- Soft end stop for an air piston that lands against the flat end of its cylinder, up to 30 times a minute and with up to 563 N behind it.
- Datum: the piston's upper face, 31.3 mm across.
- A steel neck, 10.96 mm across, rises from the centre. A shoulder 13.93 mm across starts 2 mm above the datum and keeps the stop in place.
- The cylinder is 32 mm across. Its end has a central opening, 17 mm wide at the mouth, which the rod enters.
- Return air comes in at the cylinder wall through a 1.5 mm hole. It must reach the central opening even while the stop is seated.
- It lives in lithium soap grease and filtered air.
- 1,500 a year.

The shoulder fixes the thickness at 2 mm, so a flat washer cut from strip is enough. Nitrile of 90 Shore A withstands the grease.

The hole is 11 mm and the outside 26 mm. About 250 mm² lands on the cylinder end, so the pressure is 563 / 250 = 2.3 MPa.

A plain washer would shut off the central opening. Four notches, 3 mm wide, run in from the rim to a 14 mm circle. They end just outside the shoulder and reach 1.5 mm inside the 17 mm mouth. Together they leave 13.6 mm² open, against 1.8 mm² in the air hole, so they do not slow the return. How long the rubber lasts at this rate has to be tested.

The part in FreeCAD (millimetres):

```python
"""Bumper."""

import FreeCAD as App
import Part
from FreeCAD import Vector

SOCKET_D = 11
BUMPER_D, BUMPER_T = 26, 2  # 90 Shore A
NOTCHES, NOTCH_W, NOTCH_ROOT_D = 4, 3, 14  # return air passes the seated bumper into the central opening

bumper = Part.makeCylinder(BUMPER_D / 2, BUMPER_T)
bumper = bumper.cut(Part.makeCylinder(SOCKET_D / 2, BUMPER_T))

# Round-rooted notch, open through the rim
r = NOTCH_W / 2
root = NOTCH_ROOT_D / 2
p1 = Vector(root + r, r, 0)
p2 = Vector(root + r, -r, 0)
p3 = Vector(BUMPER_D, -r, 0)
p4 = Vector(BUMPER_D, r, 0)
profile = Part.Wire([
    Part.Arc(p1, Vector(root, 0, 0), p2).toShape(),
    Part.LineSegment(p2, p3).toShape(),
    Part.LineSegment(p3, p4).toShape(),
    Part.LineSegment(p4, p1).toShape(),
])
notch = Part.Face(profile).extrude(Vector(0, 0, BUMPER_T))
notches = [notch.rotated(Vector(0, 0, 0), Vector(0, 0, 1), i * 360 / NOTCHES) for i in range(NOTCHES)]
bumper = bumper.cut(notches)

result = bumper.removeSplitter()
Part.show(result)
```
